- Turns the DC isolating switch on the front of an outdoor inverter, 45 degrees between on and off. A gloved hand applies up to 2 N m.
- Needed: 30,000 a year.
- Datum: the switch axis; depths run back from the product's foremost plane, which the part must not pass; mm.
- Shaft: 6 square steel, from behind, ending at depth 5.2.
- Front panel: round hole of 74, from depth 5 to 11. It is fitted after this part is on the shaft.
- Metal lid behind: at depth 18.5 out to radius 35, rising to 15 at radius 40.
- Position marks on the panel at radius 44; the hand and eye must both read the setting.
- It must not pull off in use.
- Sun, rain, −20 to 50 °C.

The grip is a bar 12 mm wide across a 70 mm disc, with a finger hollow about 13 deep on each side. Fingertips 50 mm apart need 2000/50 = 40 N for 2 N m. The bar also points at the marks.

Glass-filled PA6 is stiff enough for a small square socket, and moulding forms hollows and socket together with walls of about 2.2 mm.

The socket tapers from 6.15 to 5.9, so it wedges on the shaft without play. Round reliefs keep the socket's corners from being sharp, and leave each face about 5 mm wide to bear on the shaft. If only the tight last 4.5 mm carried the torque, the pressure at the edges of the faces would be 2000/(5²/3 × 4.5) = 53 MPa, about half of what moist glass-filled PA6 bears.

No screw holds it. A flange of 78 lies behind the panel's 74 hole, 0.5 mm from its inner end, and traps the knob. The socket's boss reaches depth 16, which leaves 2.5 mm to the lid.

The part in CadQuery (millimetres):

```python
"""Knob. z is the switch axis and points forward from the product's foremost plane, z = 0, so depths are negative."""

import math
import cadquery as cq

DRAFT = 1
ROOT_R = 0.5  # at the feet of ribs and bosses


def slope(degrees):
    return math.tan(math.radians(degrees))


WALL = 2.5
EDGE_R = 1
RECESS_Y = 5
KNOB_D = 70
KNOB_BAR, KNOB_RIM, BOWL_MOUTH, BOWL_DEPTH, SHAFT = 12, 3, 30, 14.5, 6
KNOB_WALL, KNOB_FLANGE, KNOB_EDGE_R, BAR_DRAFT, BAR_ROOT_R = 2.2, (4, 2), 1.5, 6, 3  # wall and flange
BOWL_R = (BOWL_MOUTH**2 / (BOWL_DEPTH - KNOB_RIM) + BOWL_DEPTH - KNOB_RIM) / 2
KNOB_COLLAR = 3.5
KNOB_BACK = RECESS_Y + WALL + KNOB_COLLAR + 2.5


def rounded(w, h, r):
    s = cq.Sketch().rect(w, h)
    return s.vertices().fillet(r) if r else s


def block(w, h, r, height, draft=DRAFT):
    """A drafted block that stands on z = 0."""
    lean = height * slope(draft)
    foot = rounded(w, h, r)
    top = rounded(w - 2 * lean, h - 2 * lean, r and r - lean)
    return (
        cq.Workplane("XY")
        .placeSketch(foot, top.moved(cq.Location(cq.Vector(0, 0, height))))
        .loft(ruled=True)
    )


def turned(*points):
    """A body of revolution about z through points (r, z)."""
    return cq.Workplane("XZ").polyline(points).close().revolve(360, (0, 0, 0), (0, 1, 0))


def finger_scoops(grow):
    """The two hollows beside the knob's bar."""
    side = cq.Plane(origin=(KNOB_BAR / 2 - grow, 0, 0), xDir=(0, 1, 0), normal=(1, 0, slope(BAR_DRAFT)))
    beside_bar = cq.Workplane(side).rect(4 * BOWL_R, 4 * BOWL_R).extrude(3 * BOWL_R)
    return (
        cq.Workplane("XY")
        .sphere(BOWL_R + grow)
        .rotate((0, 0, 0), (0, 1, 0), -90)
        .translate((0, 0, BOWL_R - BOWL_DEPTH))
        .intersect(beside_bar)
        .faces("%PLANE")
        .edges()
        .fillet(BAR_ROOT_R + grow)
        .mirror("YZ", union=True)
    )


r, wall, back, deep, (flange, t) = KNOB_D / 2, KNOB_WALL, -KNOB_BACK, -BOWL_DEPTH - KNOB_RIM, KNOB_FLANGE

# the hollow behind the knob's face
room = turned((0, -KNOB_RIM), (r - wall - 0.2, -KNOB_RIM - 3), (r - wall + 0.1, deep - 1), (0, deep - 1))
room = room.edges("%CIRCLE").edges(">Z").fillet(wall / 2)
room = room.cut(finger_scoops(wall))
# rims of the scoops, which lie wholly in the room's shallow conical ceiling
room = (
    room.edges()
    .filter(lambda e: e.geomType() != "LINE" and e.BoundingBox().zmin > -KNOB_RIM - 2.85)
    .fillet(wall / 2)
)
hub_w, hub_h = KNOB_BAR + 3, SHAFT + 4.5
room = room.cut(block(hub_w, hub_h, 1, BOWL_DEPTH + 1.5).rotate((0, 0, 0), (1, 0, 0), 180))
# the loop where the hub meets the ceiling
room = room.edges(
    cq.selectors.BoxSelector(
        (-hub_w / 2 - 0.1, -hub_h / 2 - 0.1, -BOWL_DEPTH - 1),
        (hub_w / 2 + 0.1, hub_h / 2 + 0.1, 0),
        boundingbox=True,
    )
).fillet(ROOT_R)

bar_end = (BOWL_MOUTH - 2.2, 1 - KNOB_RIM)
drop = -0.1 - bar_end[1]
crown_r = (bar_end[0] ** 2 + drop**2) / (2 * drop)
crown_mid = (bar_end[0] / 2, -0.1 - crown_r + math.sqrt(crown_r**2 - (bar_end[0] / 2) ** 2))

knob = (
    cq.Workplane("XZ")
    .moveTo(0, -0.1)
    .threePointArc(crown_mid, bar_end)
    .polyline(
        [
            (BOWL_MOUTH - 1.2, -KNOB_RIM - 1),
            (BOWL_MOUTH + 0.5, -KNOB_RIM),
            (r - 0.2, -KNOB_RIM),
            (r, back + t),
            (r + flange, back + t),
            (r + flange, back),
            (r - KNOB_RIM, back),
            (r - KNOB_RIM, deep),
            (0, deep),
        ],
        includeCurrent=True,
    )
    .close()
    .revolve(360, (0, 0, 0), (0, 1, 0))
)
knob = knob.edges("%CIRCLE").filter(lambda e: abs(e.radius() - (r - 0.2)) < 0.01).fillet(KNOB_EDGE_R)
knob = knob.edges("%CIRCLE").filter(lambda e: abs(e.radius() - r) < 0.01).fillet(t / 2)
knob = knob.cut(finger_scoops(0))
knob = knob.faces(">Z").edges().fillet(EDGE_R)
knob = knob.cut(room)

# wedges on the switch's square shaft
knob = knob.cut(block(SHAFT + 0.15, SHAFT + 0.15, 0, -4 - deep, 0.55).translate((0, 0, deep)))
# round reliefs in the socket's corners
reliefs = (
    cq.Workplane("XY", origin=(0, 0, deep))
    .rarray(SHAFT - ROOT_R / 2, SHAFT - ROOT_R / 2, 2, 2)
    .circle(ROOT_R)
    .extrude(-4 - deep, taper=0.55)
)
knob = knob.cut(reliefs)

result = knob
```
